Closes the gearbox of a sprung wheel arm on a robot vacuum, and carries one end of the arm's pivot. Datum: pivot axis, arm dropped, y up, z out through the cover.

- Case: meets at z 36.5, with a lip 0.95 thick and 1.2 high set 1.05 mm in from the outline; four 2.2 mm tapping screws, into bosses that rise to z 42.3, at (25.6, -37.2), (53.4, -29.2), (4.8, -16.2), (7.5, 9.2).
- Pin ends: 2.5 mm at (12.5, -3.7) to z 47.4 and (23.7, -14.7) to z 46; 3 mm at (38.6, -21.8) to z 43.5.
- Gears on these pins, in the same order: 20.7 mm across to z 40.1 and 9.5 mm to z 44.6; 24 mm to z 44.2; 26 mm to z 39.2. They need 0.15 mm of end play under the cover.
- Bearing 9 x 4 mm at (40.8, -37.6), from z 40.6; 32 N.
- Fixed housing: an 8.62 mm pocket with its floor at z 49.9, open below y -1.5, and in it a 5.3 mm stub down to z 47.3, with flats 1.1 mm from the axis, facing down and 29° from there toward +x; 60 N.
- Spring of 0.6 mm wire: eye at (8.5, 22.2, 43), up to 13.3 N along +x. Drop stop: a face at x 11.9.
- Yearly need: 300,000.

The pivot end has to turn inside a pocket and around a stub at once. That makes it a hollow trunnion, 8.5 mm outside and 5.5 mm in the bore, with about 1.5 mm of wall and a flat to suit the stub's. The stub carries the 60 N, and the pocket takes the spring's pull along x.

The part is moulded in PC-ABS, for steady pin positions and toughness at the horn. It is parted at the seam, with a step up to the horn, so no slide is needed. For the same reason the trunnion's collar starts at z 45, inside the wall: from the roof's top at z 45.4 it would overhang the rounded edge at the pivot end by 0.3 mm, a small undercut.

The horn rises from the side wall to the spring. It is 2.6 mm thick, with a round neck of 2.4 mm where the wire's eye swivels as the arm swings; a square edge would wear there. Its straight flank at x 11.9 is the drop stop, and its foot runs down the wall to the seam.

The roof is 1.6 mm thick. Small round caps stand over the first two pins, whose ends come higher than the roof's inside. The pins get 0.08 mm of play here, since the case already grips them; the bearing seat is 0.04 mm tight.

The model, in build123d:

```python
"""Gearbox cover."""

import functools
import math
from build123d import *

def polar(r, angle, about=(0, 0)):
    return about[0] + r * math.cos(math.radians(angle)), about[1] + r * math.sin(math.radians(angle))


def bearing_of(a, b):
    """The angle at which b lies from a."""
    return math.degrees(math.atan2(b[1] - a[1], b[0] - a[0]))


def apex(a, from_a, b, from_b):
    """The point at these distances from a and b, on the left of the line from a to b."""
    base = math.dist(a, b)
    return polar(from_a, bearing_of(a, b) + math.degrees(math.acos((from_a**2 + base**2 - from_b**2) / (2 * from_a * base))), a)


DRAFT = 1  # moulded walls
CORE_DRAFT = 0.75  # bores and bosses
PIVOT = (0, 0)
ARM_LENGTH, ARM_DROP = 55.5, 42.7  # pivot to axle, and its angle below the x axis
SWING = 29  # from the drop stop to ride height
AXLE = polar(ARM_LENGTH, -ARM_DROP)
STAGES = [(0.5, 12, 40, 0.3), (0.5, 17, 46, 0), (0.6, 13, 42, 0.3), (0.8, 13, 27, 0.3)]
CENTRES = [m * (pinion + wheel) / 2 for m, pinion, wheel, _ in STAGES]
FIRST_AT = polar(CENTRES[0], -16.5)
SECOND_AT = polar(CENTRES[1], -44.3, FIRST_AT)
THIRD_AT = apex(SECOND_AT, CENTRES[2], AXLE, CENTRES[3])
GEAR_FACES = [(3, 4.5), (3.6, 7), (5, 7.1)]  # wheel and pinion of each compound gear
FIRST_Z, SECOND_Z, THIRD_Z = 37.1, 44.2, 39.2  # their cored faces: the first looks down, the others up
END_PLAY = 0.15
PINS = [(2.5, 14, 33.4), (2.5, 16, 30), (3, 22, 21.5)]  # ISO 8734: diameter, length, foot
PIN_PLAY = 0.08
PIN_ROOM = 0.3
SEAM_Z, LEDGE_Z, PANEL_Z = 36.5, 45.4, 46.6
BOX_WALL, ROOF_T, COVER_DRAFT = 2, 1.6, 2
LAP, LAP_H, LAP_PLAY = 0.95, 1.2, 0.1
LOBE_R, BUMP_R, BLEND_R = 17.5, 5.2, 3
COVER_SCREWS = [(25.6, -37.2), (53.4, -29.2), (4.8, -16.2), (7.5, 9.2)]
BULGE, HEEL, THROAT = ((40, -24), 17), ((-1.3, -13), 5), ((4, -33.1), -10)  # arcs of the outline: centre, radius
CROWN, NECK = ((4.3, 7.5), 7.8), (PIVOT, 6.6)
PANEL_ENDS, LEDGE, PANEL_RAMP = [((9.1, 6.9), 6), ((9.1, -12.5), 6)], 1.9, 40
TAP_CLEAR = 2.5
WELL_D = 4.8
WELL_Z = 43.7
WELL_FLOOR = 1.4
TRUNNION_D, TRUNNION_Z, COLLAR_D, COLLAR_Z = 8.5, 49.7, 12.4, 46
STUB_BORE = 5.5
STUB_Z = 47.3
PIN_CAPS = [(4.6, 48.6), (8, 47.3)]  # over the first and second pins: diameter, top
SIGHT_HOLE_D = 4.2
HORN_Z, HORN_T, NECK_D = 41.7, 2.6, 2.4  # the spring's horn on the cover, and its round neck
HORN = [(11.9, 10.5), (11.9, 24.1), (7.6, 24.1), (7.6, 23.2), (9.4, 22.6), (9.4, 21.8), (7.4, 20.2), (2.5, 14)]
TOP_BEARING = (4, 5.6, 9, 4)
TOP_BEARING_Z = 40.6
SEAT_GRIP = 0.04
SEAT_WALL = 1.6
SEAT_LAND = 2.8
SHAFT_PLAY = 0.2
RIM_Y = -1.5
LOW_ROOF = 19.5
HOOK = [(55, 19), (64.4, 19), (64.4, 23.6), (66.2, 24.4), (66.2, 25.6), (62, 25.6), (61.9, 22.2), (60.4, 20.4)]  # the spring's far hook, on the fixed housing
SPRING_WIRE = 0.6
SPRING_Z = HORN_Z + HORN_T / 2
LOOP_OUT = 0.9  # from a hook's face to the middle of the loop's wire
SPRING_ENDS = Vector(HORN[4][0] - LOOP_OUT, HORN[4][1] - 0.4, SPRING_Z), Vector(HOOK[2][0] + LOOP_OUT, HOOK[2][1] - 0.4, SPRING_Z)


def tan(angle):
    return math.tan(math.radians(angle))


def belt(arcs, inset=0):
    """The outline that runs anticlockwise round arcs (centre, radius), tangent to each; a negative radius is hollow."""
    arcs = [(centre, r - inset) for centre, r in arcs]
    normals = [bearing_of(a, b) - math.degrees(math.acos(round((ra - rb) / math.dist(a, b), 12))) for (a, ra), (b, rb) in zip(arcs, arcs[1:] + arcs[:1])]
    with BuildSketch() as outline:
        with BuildLine():
            for k, (centre, r) in enumerate(arcs):
                start, end = normals[k - 1], normals[k]
                sweep = (end - start) % 360 if r > 0 else -((start - end) % 360)
                ThreePointArc(*(polar(r, start + f * sweep, centre) for f in (0, 0.5, 1)))
                onward, r_onward = arcs[(k + 1) % len(arcs)]
                if math.dist(centre, onward) > abs(r - r_onward) + 1e-6:
                    Line(polar(r, end, centre), polar(r_onward, end, onward))
        make_face()
    return outline.sketch


def drafted(sketch, z0, z1, angle=DRAFT):
    """A sketch, drawn at z0, extruded to z1 and narrowing by the draft angle on the way."""
    way = math.copysign(1, z1 - z0)
    prism = Solid.extrude(Pos(0, 0, z0) * sketch.face(), (0, 0, z1 - z0))
    walls = [f for f in prism.faces() if abs(f.normal_at().Z) < 0.5]
    return prism.draft(walls, Plane((0, 0, z0), z_dir=(0, 0, way)), angle)


def peg(at, d, z0, z1, angle=CORE_DRAFT):
    """A round boss or core pin, d across at z0, narrowing toward z1."""
    plane, high = Plane((*at, z0), x_dir=(1, 0, 0), z_dir=(0, 0, math.copysign(1, z1 - z0))), abs(z1 - z0)
    return Solid.make_cone(d / 2, d / 2 - high * tan(angle), high, plane) if angle else Solid.make_cylinder(d / 2, high, plane)


def mouth(at, d, z, way, lead=0.3):
    """The lead-in chamfer of a hole that starts at z and goes in that way."""
    return peg(at, d + 2 * lead, z, z + way * (lead + 0.1), 45)


def seat(at, d, floor, z):
    """The bore of a seat from its floor out to z: a straight land, then a tapered lead-in."""
    way = math.copysign(1, z - floor)
    land = floor + way * min(SEAT_LAND, abs(z - floor) - 0.5)
    return peg(at, d, floor, land, 0) + peg(at, d, land, z, -2) + mouth(at, d + 0.1, z, -way)


def stub_plan(play):
    """The trunnion's bore, which is flat where the housing's pocket is open; with play, the stub, which clears that flat over the whole swing."""
    with BuildSketch() as plan:
        Circle(STUB_BORE / 2 - play)
        for turn in (0, SWING) if play else (0,):
            with Locations(Rot(0, 0, turn)), Locations((0, RIM_Y + 0.1 + 3 * play)):
                Rectangle(2 * STUB_BORE, STUB_BORE, align=(Align.CENTER, Align.MAX), mode=Mode.SUBTRACT)
        fillet(plan.vertices(), 0.5)
    return plan.sketch


@functools.cache
def arm_outline(inset=0):
    """The gearbox at its seam."""
    bump = COVER_SCREWS[1]
    below, above = apex(bump, BUMP_R + BLEND_R, AXLE, LOBE_R + BLEND_R), apex(BULGE[0], BULGE[1] + BLEND_R, bump, BUMP_R + BLEND_R)
    return belt([NECK, HEEL, THROAT, (AXLE, LOBE_R), (below, -BLEND_R), (bump, BUMP_R), (above, -BLEND_R), BULGE, CROWN], inset)


def panel_outline(inset):
    return belt([*PANEL_ENDS, (AXLE, LOBE_R), BULGE], inset)


GEAR_AT = [FIRST_AT, SECOND_AT, THIRD_AT]
GEAR_SPANS = [(FIRST_Z, FIRST_Z + sum(GEAR_FACES[0])), (SECOND_Z - sum(GEAR_FACES[1]), SECOND_Z), (THIRD_Z - sum(GEAR_FACES[2]), THIRD_Z)]


def horn_plan():
    with BuildSketch() as plan:
        Polygon(*HORN, align=None)
    return plan.sketch


roof, panel_roof = LEDGE_Z - ROOF_T, PANEL_Z - ROOF_T
with BuildPart() as cover:
    add(drafted(arm_outline(), SEAM_Z, LEDGE_Z, COVER_DRAFT))
    fillet(cover.edges().group_by(Axis.Z)[-1], 0.4)
    with BuildPart(mode=Mode.PRIVATE) as panel:
        add(drafted(panel_outline(LEDGE), LEDGE_Z, PANEL_Z, PANEL_RAMP))
        fillet(panel.edges().group_by(Axis.Z)[-1], 1)
        add(peg(PIVOT, COLLAR_D + 0.6, LEDGE_Z, PANEL_Z, -PANEL_RAMP), mode=Mode.SUBTRACT)
    add(panel.part)
    add(peg(PIVOT, COLLAR_D, LEDGE_Z - 0.4, COLLAR_Z, 0))  # from below the roof's rounding, so that it doesn't overhang it
    add(peg(PIVOT, TRUNNION_D, COLLAR_Z, TRUNNION_Z))
    for at, (d, top) in zip(GEAR_AT, PIN_CAPS):
        add(peg(at, d, PANEL_Z, top, DRAFT))
    fillet([f.outer_wire().edge() for f in cover.faces().filter_by(Axis.Z) if f.center().Z > PANEL_Z + 0.1], 0.4)
    # the spring's horn, with a round neck in which the eye swivels, and its foot down the wall
    with BuildPart(mode=Mode.PRIVATE) as horn:
        with BuildSketch(Plane.XY.offset(HORN_Z)) as side:
            Polygon(*HORN, align=None)
            fillet([v for v in side.vertices() if v.Y > LOW_ROOF], 0.4)
        extrude(amount=HORN_T)
        with Locations(Location(((HORN[0][0] + HORN[4][0]) / 2, SPRING_ENDS[0].Y, SPRING_Z), (90, 0, 0))):
            Torus(NECK_D / 2 + SPRING_WIRE, SPRING_WIRE, mode=Mode.SUBTRACT)
    add(horn.part)
    add(drafted(horn_plan(), HORN_Z, SEAM_Z) & drafted(arm_outline(), SEAM_Z, HORN_Z, -DRAFT))
    # room for the gears, and the rebate for the case's lip
    add(drafted(arm_outline(BOX_WALL), SEAM_Z, roof), mode=Mode.SUBTRACT)
    add(drafted(panel_outline(LEDGE + 1.7), roof, panel_roof) - peg(PIVOT, COLLAR_D + 3.2, panel_roof, roof), mode=Mode.SUBTRACT)
    add(drafted(arm_outline(BOX_WALL - LAP - LAP_PLAY), SEAM_Z, SEAM_Z + LAP_H + 0.2), mode=Mode.SUBTRACT)
    # the trunnion's bore for the housing's stub, and the core under its floor
    add(drafted(stub_plan(0), TRUNNION_Z, STUB_Z - 0.4, CORE_DRAFT), mode=Mode.SUBTRACT)
    add(peg(PIVOT, TRUNNION_D - 2, roof, STUB_Z - 0.4 - ROOF_T), mode=Mode.SUBTRACT)
    # seats of the gear pins and the top bearing
    for at, (d, length, foot), (_, high) in zip(GEAR_AT, PINS, GEAR_SPANS):
        add(peg(at, d + 3, panel_roof, high + END_PLAY))
        add(seat(at, d + PIN_PLAY, foot + length + PIN_ROOM, high + END_PLAY), mode=Mode.SUBTRACT)
    shoulder = TOP_BEARING_Z + TOP_BEARING[3] + SHAFT_PLAY
    add(peg(AXLE, TOP_BEARING[2] + 2 * SEAT_WALL, panel_roof, TOP_BEARING_Z))
    add(seat(AXLE, TOP_BEARING[2] - SEAT_GRIP, shoulder, TOP_BEARING_Z), mode=Mode.SUBTRACT)
    add(peg(AXLE, TOP_BEARING[2] - 2, shoulder, panel_roof, 0), mode=Mode.SUBTRACT)
    add(peg(AXLE, SIGHT_HOLE_D, PANEL_Z, shoulder, 0), mode=Mode.SUBTRACT)
    # screw wells
    for at in COVER_SCREWS:
        add(peg(at, WELL_D + 2.4, LEDGE_Z - 0.2, WELL_Z - WELL_FLOOR) & drafted(arm_outline(1), SEAM_Z, LEDGE_Z, 0))
        add(peg(at, WELL_D, PANEL_Z, WELL_Z), mode=Mode.SUBTRACT)
        add(peg(at, TAP_CLEAR, WELL_Z, WELL_Z - WELL_FLOOR, 0), mode=Mode.SUBTRACT)

result = cover.part
```
